Background: a robot's nose has a large service hatch, 3 mm thick and flush with a nylon body 4 mm thick. Behind the opening, something firm must take the hatch's screws and give its seal a seat.
- Hatch: 342 wide, from 209 to 489 above the ground. It is upright up to 278, then leans back by 36°, with an outer radius of 100 at the knee.
- The body's opening is 1.5 larger all round as seen from the front, and is cut level through the wall, also where that slopes.
- Four M4 screws, 146 either side of the centre, at heights of 234 and 470.
- Seal: soft foam strip, 5 thick when free, lying from 1.5 to 10 inside the hatch's edge. It wants 25 to 35 % of squeeze.
- The nylon grows up to 1 % and shrinks 0.3 %; the seal and the screws must not notice.
- Rain; opened at every service.
- 200 a year.

If the screws went into the nylon, its growth would shift them by 1.5 mm. So the frame is metal, and floats on the body on a thick elastic bond.

I cut a ring from 2.5 mm 5052-H32 and roll it to the nose's shape. Its front face lies 6.5 under the outer surface: 4 of wall and 2.5 of adhesive. At the sides the nylon moves about 1.8 mm, which that adhesive takes in shear. Behind the hatch, 6.5 − 3 leaves 3.5 for the foam, a squeeze of 30 %.

The ring reaches 10 outside the hatch's edge, so 8.5 of it lies behind the wall for the bond at the sides and the foot. Along the top the level cut through the sloping wall starts the wall's back 4.8 outside the hatch's edge: (1.5 + 4 × sin 36°) / cos 36°. That leaves 5.2 for the bond, still twice its thickness. Inwards it goes 11, just past the foam. The screws sit farther in, so each corner has a rounded lobe that leaves at least 8.5 of metal beyond the screw's centre. Holes of 7.1 take clinched threaded standoffs, which stop the hatch at the right depth.

The part in build123d (millimetres):

```python
"""Hatch frame."""

from math import cos, radians, sin, tan
from build123d import *

ADD = Mode.ADD
CUT = Mode.SUBTRACT
X, Y, Z = Vector(1, 0, 0), Vector(0, 1, 0), Vector(0, 0, 1)
SIDES = (-1, 1)


def grid(us, vs):
    return [(u, v) for u in us for v in vs]


def both(u):
    return (-u, u)


def polar(radius, angle):
    return (radius * cos(radians(angle)), radius * sin(radians(angle)))


WALL = 4
NOSE_Y = -252
KNEE_Z, KNEE_R, SLOPE = 278, 100, 36
LEDGE = 11
LAP = 10
FRAME_T = 2.5
BOND_T = 2.5
STANDOFF_D = 7.1
LOBE_D = 22
FRAME_DEPTH = WALL + BOND_T
HATCH_HALF = 171
HATCH_Z = (209, 489)
HATCH_SCREWS = grid(both(146), (234, 470))


def outline(corners):
    """A sketch through corners (u, v) or (u, v, radius)."""
    with BuildSketch() as sketch:
        Polygon(*[c[:2] for c in corners], align=None)
        for u, v, radius in (c for c in corners if len(c) > 2):
            fillet(sketch.vertices().sort_by_distance((u, v, 0))[0], radius)
    return sketch.sketch


def inset(corners, by, least=1):
    """Anticlockwise corners moved inwards, each radius about its old centre."""
    moved = []
    for before, corner, after in zip(corners[-1:] + corners[:-1], corners, corners[1:] + corners[:1]):
        a, b = ((Vector(q[:2]) - Vector(p[:2])).normalized() for p, q in ((before, corner), (corner, after)))
        point = Vector(corner[:2]) + Z.cross(a + b) * (by / (1 + a.dot(b)))
        radius = [max(r - by if a.cross(b).Z > 0 else r + by, least) for r in corner[2:]]
        moved.append((point.X, point.Y, *radius))
    return moved


def on_plane(plane, sketch, start, end, mode=ADD, taper=0):
    """Extrudes a sketch between two heights over a plane."""
    return extrude(plane.offset(start) * sketch, amount=end - start, dir=plane.z_dir, taper=taper, mode=mode)


def along_x(sketch, start, end, mode=ADD):
    """The sketch is drawn in y and z."""
    return on_plane(Plane.YZ, sketch, start, end, mode)


def facing(point, way=Z, x_dir=None):
    """A place whose z points the given way."""
    way = Vector(way)
    return Plane(point, x_dir=x_dir or (Y if abs(way.X) > 0.5 else X), z_dir=way).location


def holes(places, d, depth, lead=1):
    """Drills into the face at each place."""
    with Locations(*[place * Pos(0, 0, (lead - depth) / 2) for place in places]):
        Cylinder(d / 2, depth + lead, mode=CUT)


def strip(path, t, radius=None):
    """The section of a bent sheet: its one face follows the path, and the metal lies to the left."""
    inside = [0, *(radius if isinstance(radius, tuple) else [radius or t] * (len(path) - 2)), 0]
    points = [Vector(p) for p in path]
    ways = [(b - a).normalized() for a, b in zip(points, points[1:])]
    near, far = [], []
    for point, a, b, radius in zip(points, ways[:1] + ways, ways + ways[-1:], inside):
        other, turn = point + Z.cross(a + b) * (t / (1 + a.dot(b))), a.cross(b).Z
        radii = ((), ()) if abs(turn) < 1e-6 else ((radius + t,), (radius,)) if turn > 0 else ((radius,), (radius + t,))
        near.append((point.X, point.Y, *radii[0]))
        far.append((other.X, other.Y, *radii[1]))
    return outline(near + far[::-1])


def nose_y(z):
    """Where the front of the shell stands at a height."""
    return NOSE_Y + max(z - KNEE_Z, 0) * tan(radians(SLOPE))


def on_nose(points, depth=0):
    """Places on the front of the shell, square to it."""
    ways = [Vector(0, *polar(1, 180 - SLOPE)) if z > KNEE_Z else -Y for _, z in points]
    return [facing(Vector(x, nose_y(z), z) - way * depth, way) for (x, z), way in zip(points, ways)]


def nose_sheet(depth, t, by):
    """A sheet that follows the nose so deep under it, with its edge so far inside the hatch's."""
    foot, top = HATCH_Z[0] + by - depth, HATCH_Z[1] - (by - depth) * cos(radians(SLOPE))
    with BuildPart() as sheet:
        path = inset([(nose_y(top) + 50, top - 50 * tan(radians(SLOPE))), (nose_y(top), top), (NOSE_Y, KNEE_Z), (NOSE_Y, foot), (0, foot)], depth)[1:4]
        along_x(strip(path, t, KNEE_R - depth - t), *both(HATCH_HALF - by))
        fillet([e for e in sheet.edges() if abs(e.length - t) < 0.01 and not foot + depth + 1 < e.center().Z < top - 20], 20 - by)
    return sheet.part


corners = [(x + 9 * u, z + 8 * v) for (x, z), (u, v) in zip(HATCH_SCREWS, grid(SIDES, SIDES))]
with BuildPart() as opening:
    add(nose_sheet(WALL, 2 * WALL, LEDGE))
    holes(on_nose(corners), 2 * LOBE_D, 4 * WALL)
with BuildPart() as frame:
    add(nose_sheet(FRAME_DEPTH, FRAME_T, -LAP))
    add(opening.part, mode=CUT)
    holes(on_nose(HATCH_SCREWS), STANDOFF_D, 4 * WALL)

result = frame.part
```
